- Inboard half of a hobby gearmotor's case. Datum: output axis on the parting plane; x toward the nose, z away from the parting.
- Outside fixed by existing kits: 23 wide, outer face at z = 9.4, M3 holes at x = -20.5, y = ±8.75.
- Output shaft: 5.4 journal, 7 mm collar with its thrust face at z = 7.3; 9 N on the bearing, 200 rpm, greased.
- Fixed steel pin, 2 mm, at x = -12, reaching z = 9.3. A 17.8 mm crown gear turns on it, with its back at z = 4.8.
- Largest gear on the output axis: 18.9 mm.
- Motor along x: 20.1 round, flats 15.1 apart, front face at x = -25.8, boss 6.1, with a 6.2 mm pinion on its shaft. A 0.7 mm elastic strap holds it in from behind.
- The other half closes on the parting with two 1.7 mm tapping screws, driven from this side.
- Built by hand without adjusting; 80,000 a year.

At 80,000 a year a mould is clearly right, and ABS is stiff, cheap and good enough as a greased bearing at 9 N. Splitting the case on the motor's axis lets every piece be laid in from above.

Walls are 1.3 mm round the gears; the neck's are 1.0 mm on the flats and 1.2 mm on the round sides. The output hole is 5.6 mm, with its thrust face at 7.5, so the collar has 0.2 mm of play. A low outer ring brings the hole to 2.1 mm long.

A boss rises to z = 4.8 for the crown gear to run on. Its pin hole reaches z = 9.4, level with the outer face, so a 4 mm pip outside closes it; without the pip the hole would break through.

Four 1.7 mm pegs line up the other half, and the screw heads sit in counterbores. The motor lies in a flat-sided neck. A hook on the neck takes the strap, and a window under its lip lets the core form it, so the mould needs no slide.

The part in CadQuery (millimetres):

```python
"""Gearbox base. The inboard half, with pegs, the pip that closes the pin hole, and counterbores for the screws' heads."""

import math
import cadquery as cq

DRAFT = 1
SLOPE, PIN_SLOPE = math.tan(math.radians(DRAFT)), 0.01
CUT_R = 0.6
MOUNT_X, MOUNT_PITCH, MOUNT_D = -20.5, 17.5, 3.2
CASE_HALF, CASE_W = 9.4, 23
CASE_NOSE, CASE_BACK, CASE_R, CASE_WALL = 11.3, -25.7, 5, 1.3
CASE_FLOOR = CASE_HALF - CASE_WALL
LUG_L, LUG_W, LUG_HOLE_D = 5, 5, 2.6
NECK_END, NECK_D, NECK_HALF = -37.2, 22.6, 8.6
HOOK_X, HOOK_POST, HOOK_LIP, HOOK_W, HOOK_T = -31.3, 2, 1.2, 4.6, 0.9
BOSS_R = 2.6
CASE_SCREW_AT = (-23.1, 5.3)
CASE_SCREW_SEAT = 7.8
CASE_SCREW_HEAD = 3.5
CASE_SCREW_CLEAR = 1.8
PEGS_AT, PEG_D, PEG_L, PEG_BOSS_R = [(8.4, 8.6), (-23.9, 9.3)], 1.7, 2.2, 1.8
BEARING_D, BEARING_BOSS_R, BEARING_RING_H, THRUST_Z = 5.6, 4.1, 0.2, 7.5  # a plain greased hole, with room for the journal to swell where the shaft's knurled steel core is pressed in
PIN_X, PIN_D, PIN_L, PIN_TOP, PIN_BOSS_R, CROWN_SEAT = -12, 2, 17.8, 8.5, 2.1, 4.8
PIN_PLAY = 0.05
PINION_ROOM_R = 3.4
PIP_D, PIP_H = 4, 1.8
SLIP, RUN, FLOAT, LEAD_IN = 0.1, 0.2, 0.1, 0.3
MOTOR_X = -25.8
MOTOR_D = 20.1
MOTOR_FLATS = 15.1
MOTOR_BOSS_D = 6.1
STRAP_T = 0.7


def both_ends(*points):
    return [(x, end * y) for x, y in points for end in (1, -1)]


def flatted(diameter, side):
    """A round bar along x, trimmed to its side view."""
    bar = cq.Workplane("YZ").circle(diameter / 2).extrude(2 * NECK_END)
    return cq.Workplane("XZ").polyline(side).close().extrude(diameter, both=True).intersect(bar)


def half_round(radius, start, length):
    """The upper half of a cylinder along x."""
    return (
        cq.Workplane("YZ", origin=(start, 0, 0))
        .moveTo(radius, 0)
        .threePointArc((0, radius), (-radius, 0))
        .close()
        .extrude(length)
    )


def cones(points, bottom_r, top_r, height, z=0):
    cone = cq.Solid.makeCone(bottom_r, top_r, height, cq.Vector(0, 0, z))
    return cq.Workplane().pushPoints(points).eachpoint(cone)


def core_pins(points, diameter, length, z=0):
    """Cored holes up from z, with the least draft that lets their pins go."""
    return cones(points, diameter / 2, diameter / 2 + length * PIN_SLOPE, length, z)


def case_block(inset, height):
    back, nose = CASE_BACK + inset, CASE_NOSE - inset
    side, r = CASE_W / 2 - inset, CASE_R - inset
    return (
        cq.Workplane()
        .moveTo(back, -side)
        .lineTo(nose - r, -side)
        .tangentArcPoint((nose, r - side), relative=False)
        .lineTo(nose, side - r)
        .tangentArcPoint((nose - r, side), relative=False)
        .lineTo(back, side)
        .close()
        .extrude(height, taper=DRAFT)
    )


def case_room(pin_seat, beyond=1):
    """The hollow of a half, from its parting at z = 0: gear room, motor seat and the window under the hook."""
    back_peg = PEGS_AT[1]
    room = case_block(CASE_WALL, CASE_FLOOR).faces(">Z").edges().fillet(0.4)
    for places, radius in (([(MOUNT_X, MOUNT_PITCH / 2), CASE_SCREW_AT], BOSS_R), ([PEGS_AT[0]], PEG_BOSS_R), ([back_peg], BOSS_R)):
        room = room.cut(cones(both_ends(*places), radius, radius + CASE_FLOOR * SLOPE, CASE_FLOOR))

    room = room.cut(cq.Workplane(origin=(0, 0, THRUST_Z)).circle(BEARING_BOSS_R).extrude(CASE_WALL))
    room = room.union(cones([(0, 0)], BEARING_D / 2 + LEAD_IN, BEARING_D / 2, LEAD_IN, THRUST_Z))
    room = room.cut(cones([(PIN_X, 0)], PIN_BOSS_R, PIN_BOSS_R + CASE_FLOOR * SLOPE, CASE_FLOOR, pin_seat))

    pinion_room = half_round(PINION_ROOM_R, CASE_BACK + CASE_WALL, MOUNT_X - CASE_BACK)
    seat_top = (MOTOR_FLATS + SLIP) / 2
    seat = flatted(MOTOR_D + SLIP, [
        (NECK_END - beyond, 0),
        (CASE_BACK, 0),
        (CASE_BACK - SLOPE * seat_top, seat_top),
        (NECK_END - beyond, seat_top),
    ]).union(half_round((MOTOR_BOSS_D + RUN) / 2, 2 * CASE_BACK - MOUNT_X, 2 * (MOUNT_X - CASE_BACK)))
    window = cq.Workplane(origin=(HOOK_X, 0, MOTOR_FLATS / 2)).box(
        HOOK_LIP + RUN, HOOK_W + RUN, NECK_HALF + STRAP_T - MOTOR_FLATS / 2, centered=(False, True, False)
    )
    return room.union(pinion_room).union(seat).union(window)


def case_half(pin_seat):
    neck = flatted(NECK_D, [
        (NECK_END, 0),
        (CASE_BACK + 1, 0),
        (CASE_BACK + 1, NECK_HALF),
        (NECK_END + SLOPE * NECK_HALF, NECK_HALF),
    ])
    half = neck.union(case_block(0, CASE_HALF)).faces(">Z").edges().chamfer(LEAD_IN)
    lug = (
        cq.Workplane(origin=(CASE_NOSE, 0, 0))
        .rect(2 * LUG_L, LUG_W)
        .extrude(CASE_WALL)
        .edges("|Z")
        .fillet(CUT_R)
    )

    hook_back, lip_z = HOOK_X - HOOK_POST, NECK_HALF + STRAP_T
    ramp = HOOK_T - RUN  # ramp for the strap
    hook = (
        cq.Workplane("XZ")
        .polyline([
            (hook_back, NECK_HALF),
            (HOOK_X, NECK_HALF),
            (HOOK_X, lip_z),
            (HOOK_X + HOOK_LIP, lip_z),
            (HOOK_X + HOOK_LIP, lip_z + HOOK_T),
            (hook_back + ramp, lip_z + HOOK_T),
            (hook_back, lip_z + HOOK_T - ramp),
        ])
        .close()
        .extrude(HOOK_W / 2, both=True)
    )
    bearing_ring = cones([(0, 0)], BEARING_BOSS_R, BEARING_BOSS_R - BEARING_RING_H, BEARING_RING_H, CASE_HALF)

    return (
        half.union(lug)
        .union(hook)
        .union(bearing_ring)
        .cut(case_room(pin_seat))
        .cut(cq.Workplane().circle(BEARING_D / 2).extrude(2 * CASE_HALF))
        .cut(core_pins(both_ends((MOUNT_X, MOUNT_PITCH / 2)), MOUNT_D, CASE_HALF))
        .cut(cq.Workplane().center(CASE_NOSE + LUG_L / 2, 0).circle(LUG_HOLE_D / 2).extrude(CASE_HALF))
    )


pip = cq.Workplane(origin=(PIN_X, 0, CASE_HALF)).circle(PIP_D / 2).extrude(PIP_H)
pegs = cq.Workplane().pushPoints(both_ends(*PEGS_AT)).circle(PEG_D / 2).extrude(-PEG_L)
pin_hole = (
    cq.Workplane(origin=(PIN_X, 0, CROWN_SEAT))
    .circle((PIN_D + PIN_PLAY) / 2)
    .extrude(PIN_L - PIN_TOP - CROWN_SEAT + FLOAT)
)

base = (
    case_half(CROWN_SEAT)
    .union(pip)
    .union(pegs)
    .faces("<Z or >Z")
    .edges()
    .chamfer(LEAD_IN)
    .cut(pin_hole)
    .cut(cones([(PIN_X, 0)], PIN_D / 2 + LEAD_IN, PIN_D / 2, LEAD_IN, CROWN_SEAT))
    .cut(core_pins(both_ends(CASE_SCREW_AT), CASE_SCREW_CLEAR, CASE_SCREW_SEAT))
    .cut(core_pins(both_ends(CASE_SCREW_AT), CASE_SCREW_HEAD, CASE_HALF - CASE_SCREW_SEAT, CASE_SCREW_SEAT))
)

result = base
```
